Inside a hollow spindle shaft, a bar links the tool gripper's carrier to the head that the clamp springs push. Take the carrier's rear face as zero: the head's front face is 192 mm behind it. Both have M8 × 1 threaded holes, 12 mm deep. Disc springs with a 10.2 mm bore ride on the bar, with a sliding guide halfway. A fixed bush, from 1.5 to 5.5 mm behind zero, has a bore with two flats 8.7 mm apart that must stop the bar from turning while it moves 7.5 mm forward. The bar carries 2.7 kN of tension when a tool is clamped and pushes with up to 2.2 kN to free a stuck one, over a million changes, and must pass cleaning air. It spins at 24,000 rpm. Build 1,500 a year.

The bar sees repeated tension and sliding, so it is turned from 42CrMo4, hardened and ground. The body is 10 mm, which leaves the discs 0.1 mm a side, and each end has 8 mm of M8 × 1 and a 2 mm relief at the shoulder.

Air passes through a 3 mm hole, gun-drilled over the full 212 mm. It lies on the axis, where it does no harm to the balance.

The weakest section is the relief, 6.5 mm outside and 3 mm inside: 2,700 / 26.1 = 103 MPa pulling and 84 pushing, low enough for a million load cycles in this steel.

Two opposite flats, 8.5 mm across, run 19 mm back from the front shoulder. At full travel the bush reaches 13 mm along them, so 6 mm is left over. Flats in a pair keep the bar balanced, and they lie clear of the middle guide, which therefore runs on a full round.

CAD program (CadQuery, mm):

```python
"""Drawbar. Z runs rearward from its front end, which lies 10 mm ahead of the carrier's rear face.

Names in _Z are stations behind the spindle's gauge line; the carrier's rear face is at BAR_Z.
"""

import cadquery as cq

EDGE = 0.4
BAR_Z = 160
BAR_D = 10
BAR_END = 10
BAR_FLATS = 8.5
FLAT_L = 19
STACK_Z = 165.5
STACK_L = 91.25
GUIDE_L = 4
MIDDLE_Z = STACK_Z + STACK_L
HEAD_Z = MIDDLE_Z + GUIDE_L + STACK_L

BAR_THREAD = (8, 1)
BAR_L = HEAD_Z - BAR_Z + 2 * BAR_END
BORE_D = 3
GROOVE_D = 6.5
GROOVE_L = 2

# Bar with a threaded end on each side
threads = cq.Workplane("XY").circle(BAR_THREAD[0] / 2).extrude(BAR_L)
piece = (
    cq.Workplane("XY", origin=(0, 0, BAR_END))
    .circle(BAR_D / 2)
    .extrude(BAR_L - 2 * BAR_END)
    .edges("%CIRCLE")
    .chamfer(EDGE)
    .union(threads)
)

# Thread runout grooves
for start in (BAR_END - GROOVE_L, BAR_L - BAR_END):
    groove = (
        cq.Workplane("XY", origin=(0, 0, start))
        .circle(BAR_D / 2)
        .circle(GROOVE_D / 2)
        .extrude(GROOVE_L)
    )
    piece = piece.cut(groove)

# Through bore, with the edges of both end faces broken
piece = (
    piece.faces("<Z")
    .workplane(origin=(0, 0, 0))
    .hole(BORE_D)
    .faces("<Z or >Z")
    .edges("%CIRCLE")
    .chamfer(EDGE)
)

# Flats
flats = (
    cq.Workplane("XY")
    .rarray(2 * BAR_FLATS, 1, 2, 1)
    .rect(BAR_FLATS, 2 * BAR_FLATS)
    .extrude(BAR_END + FLAT_L)
)

result = piece.cut(flats)
```
